If the controller fails, a robot's turret must be stopped mechanically at either end of its swing. Design the block that holds the stop pin on the back of the base.

Heights are from the bench. The base offers a vertical flat, milled from 108 up to 158 and 81 mm behind the waist axis, with two M6 threads on its centre line at 117 and 133, and room for two 6 mm dowels at 148, 9.5 to each side. Below the flat, the raw casting stands 3 mm proud of it, and a connector box ends at 104. Above, the aluminium turret turns from 158.8 up. Its lug must meet a hardened pin, 8 x 26 mm, which stands upright 88 mm from the axis and wears a 12 mm long rubber sleeve above the block. Count on a blow of 5 kN from either side, about 164 above the bench. One per robot, 600 a year.

The blow comes 16 mm above the dowels, so it both pushes and twists the block. Each dowel takes 2.5 kN of push and 5 × 16 / 19 = 4.2 kN from the twist, together about 5 kN. In a 6 mm dowel that is 175 MPa of shear. The screws only hold the block to the base.

I mill it from C45 flat bar, 31 x 49.5 x 14 mm, as a softer block would let the pin work loose. It ends at 158, clear of the turret. The pin is pressed 13 mm deep, half its length, into the middle of the thickness. That leaves 3 mm of steel in front and behind. To each side, where the blow goes, there are 11.5 mm, narrowing to 2.5 at the dowels.

The M6 heads are sunk 7 mm and so lie below the surface. The dowel holes are reamed through block and base together, so that both dowels share the load. The block is blackened against rust.

The part in build123d (millimetres):

```python
"""Stop block. Carries the pin whose bumper the turret's lug meets from either side. A blow of 5 kN puts 5 kN on each dowel.

x runs across the base, y is the height above the bench, and z = 0 lies on the base's flat."""

import math
from typing import NamedTuple
from build123d import *

PRESS = 0.03  # interference of the stop pin in its reamed hole
PITCH = {2: 0.4, 2.5: 0.45, 3: 0.5, 4: 0.7, 5: 0.8, 6: 1, 12: 1, 30: 1}
CLEAR = {2: 2.4, 2.5: 2.9, 3: 3.4, 4: 4.5, 5: 5.5, 6: 6.6, 8: 9}
HEAD = {2: 3.8, 2.5: 4.5, 3: 5.5, 4: 7, 5: 8.5, 6: 10}
POINT = 0.3  # length of a drill's point, in diameters
BASE_HEIGHT = 158
STOP_SEAT_Z = 108
STOP_TOP = BASE_HEIGHT
STOP_WIDTH = 31
STOP_THICK = 14
STOP_SCREWS, STOP_DOWELS, STOP_SINK = [(0, 117), (0, 133)], [(-9.5, 148), (9.5, 148)], 7  # places: across, and height above the bench
STOP_PIN = (8, 26)


def corners(width, height, centre=(0, 0)):
    return [(centre[0] + i * width / 2, centre[1] + j * height / 2) for i, j in ((1, 1), (-1, 1), (-1, -1), (1, -1))]


def outline(points, plane=Plane.XY):
    """A closed sketch through (u, v) points; a third number rounds that corner."""
    face = Face(Wire.make_polygon([(*p[:2], 0) for p in points]))
    for u, v, radius in (p for p in points if len(p) > 2):
        face = face.fillet_2d(radius, [min(face.vertices(), key=lambda c: math.hypot(c.X - u, c.Y - v))])
    return face.moved(plane.location)


def half_section(points):
    """(radius, z) points, to be revolved about Z."""
    return outline(points, Plane.XZ)


def top(z, x=0):
    return Plane((x, 0, z), (1, 0, 0), (0, 0, 1))


def far(y, x=0, z=0):
    return Plane((x, y, z), (1, 0, 0), (0, 1, 0))


class Holes(NamedTuple):
    """A line of a hole table. kind: drilled, tapped, reamed, sunk (90 degrees), milled or bored (both with a flat floor)."""

    kind: str
    d: float
    depth: float
    face: Plane  # where the holes enter; its z points out of the work
    at: list = [(0, 0)]
    through: bool = False
    lead: float = 0  # lead-in chamfer
    cored: float = 0  # diameter that is open already
    corner: float = 0  # radius between the wall and a flat floor

    @property
    def drill_d(self):
        return {"tapped": self.d - PITCH.get(self.d, 0), "reamed": round(self.d - (0.2 if self.d > 3 else 0.1), 1)}.get(self.kind, self.d)

    @property
    def drill_depth(self):
        return self.depth + {"tapped": 2 * PITCH.get(self.d, 0), "reamed": 0.7}.get(self.kind, 0)

    def section(self):
        r, core = self.d / 2, self.drill_d / 2
        if self.kind == "sunk":
            return half_section([(0, 0), (r, 0), (0, -r)])
        foot = (r, -self.depth, self.corner) if self.corner else (r, -self.depth)
        wall = [(r + self.lead, 0), (r, -self.lead), foot] if self.lead else [(r, 0), foot]
        if self.through or self.kind in ("milled", "bored"):
            return half_section([(0, 0), *wall, (0, -self.depth)])
        step = [(core, -self.depth), (core, -self.drill_depth)] if core < r else []
        return half_section([(0, 0), *wall, *step, (0, -self.drill_depth - POINT * self.drill_d)])

    def places(self, lift=0, turn=0):
        """Where the screws or pins of these holes stand, lifted off the face."""
        return [self.face.location * Location((*p, lift), turn) for p in self.at]


def drill(table):
    """Cuts a hole table into the part that is being built."""
    for row in table.values():
        cutter = Solid.revolve(row.section(), 360, Axis.Z)
        add([cutter.moved(place) for place in row.places()], mode=Mode.SUBTRACT)


def through(kind, d, depth, face, at=((0, 0),), **more):
    return Holes(kind, d, depth, face, list(at), True, **more)


def clearance(screw, depth, face, at):
    return through("drilled", CLEAR[screw], depth, face, at)


UP = (0, 0, 1)
STOP_BLOCK_HOLES = {
    "heads": Holes("milled", HEAD[6] + 1, STOP_SINK, top(STOP_THICK), STOP_SCREWS),
    "screws": clearance(6, STOP_THICK - STOP_SINK, top(STOP_THICK - STOP_SINK), STOP_SCREWS),
    "dowels": through("reamed", 6, STOP_THICK, top(STOP_THICK), STOP_DOWELS),
    "pin": Holes("reamed", STOP_PIN[0] - PRESS, STOP_PIN[1] / 2, far(STOP_TOP, 0, STOP_THICK / 2)),
}


def stop_block_outline(plane=Plane.XY):
    return outline(corners(STOP_WIDTH, STOP_TOP - STOP_SEAT_Z - 0.5, (0, (STOP_TOP + STOP_SEAT_Z + 0.5) / 2)), plane)


with BuildPart() as block:
    extrude(stop_block_outline(), STOP_THICK, UP)
    drill(STOP_BLOCK_HOLES)

result = block.part
```
